- Sits on the end of a clamp screw and presses against a table's underside. It must stop turning on contact, so that the table isn't scoured.
- Datum: the screw's end shoulder, 7 mm across, on which the pad rests.
- A 4 mm spigot rises from it. From 2.25 mm up, the spigot's tip flares outward to 6.2 mm across, and it ends 3.9 mm up. The tip must not touch the table.
- Backed off, the pad stops against a boss 17 mm across, and so keeps the screw in its frame.
- Force: 2,500 N at worst, on wood, laminate or stone.
- Damp kitchen air, wet cloths.
- 50,000 pieces yearly.

The flared tip has to stay off the table, so it sits in a recess 10 mm across. The pad's face stands 5 mm above the shoulder and clears the tip by about 1.1 mm. The punch that flares the tip must enter the recess, and so may be 9 mm thick at most.

A face 25 mm across grips at a mean radius of about 9 mm, against 3 mm for the shoulder that turns under the pad. The pad therefore stands still while the screw goes on turning. It also covers the 17 mm boss when backed off. Its back slopes away toward the rim, to clear the frame's arm beside the boss.

The middle is 2 mm thick and flat, with a 4.5 mm hole: half a millimetre of play on the spigot, and enough room below the flare to swivel.

It is turned from 25 mm C45 bar: drilled, recessed, bevelled and parted off while soft. That costs more than a pressing, but gives a solid face. Hardening and tempering then help the thin middle to keep its shape under 2,500 N. Tin protects it from damp.

Soft wood is the reason for the solid face. A dish pressed from 2 mm strip, 23 mm across, would stand on its narrow rim and clear the tip by only 0.8 mm. Sunk in that far, it would bear on a ring less than 2 mm wide, about 120 mm². That makes 2,500 / 120 = 21 N/mm², and spruce has a Brinell hardness of only about 12, so the tip would land on the table. The flat face bears on about 380 mm², which makes 2,500 / 380 = 6.6 N/mm², a third as much. But spruce begins to crush at about 3 to 6 across the grain. At full force the face may therefore still sink in, and from 1.1 mm on the tip touches the table; how far it sinks is still to be tested. A softwood table therefore needs a beech block, 40 by 28 mm and 10 mm thick, between it and the pad, with its long side along the table's edge: the frame's column stands only 15 mm from the screw's axis. The block lowers the pressure on the table to 2,500 / 1,120 = 2.2 N/mm². It takes up 10 of the clamp's 36 mm, so a softwood table may be 26 mm thick at most. The instructions for use must ask for the block and give this limit.

CAD program (CadQuery, mm):

```python
"""Clamp pad."""

import cadquery as cq

PAD_D, PAD_H, PAD_EDGE_R = 25, 5, 0.3
PAD_FLAT_D, PAD_BEVEL = 12, 4  # the back's flat, and how far the back slopes away from there to the rim
PAD_T, RECESS_D = 2, 10  # the middle's thickness, and the recess that keeps the screw's tip off the table
PAD_PLAY = 0.5
SPIGOT_D = 4

hole_r = (SPIGOT_D + PAD_PLAY) / 2
section = (
    cq.Sketch()
    .polygon([(0, hole_r), (0, PAD_FLAT_D / 2), (PAD_BEVEL, PAD_D / 2), (PAD_H, PAD_D / 2),
              (PAD_H, RECESS_D / 2), (PAD_T, RECESS_D / 2), (PAD_T, hole_r), (0, hole_r)])
    .vertices(cq.selectors.BoxSelector((PAD_T - 1, SPIGOT_D, -1), (PAD_H + 1, PAD_D, 1)))
    .fillet(PAD_EDGE_R)
    .reset()
)

result = cq.Workplane("XY").placeSketch(section).revolve(360, (0, 0, 0), (1, 0, 0))
```
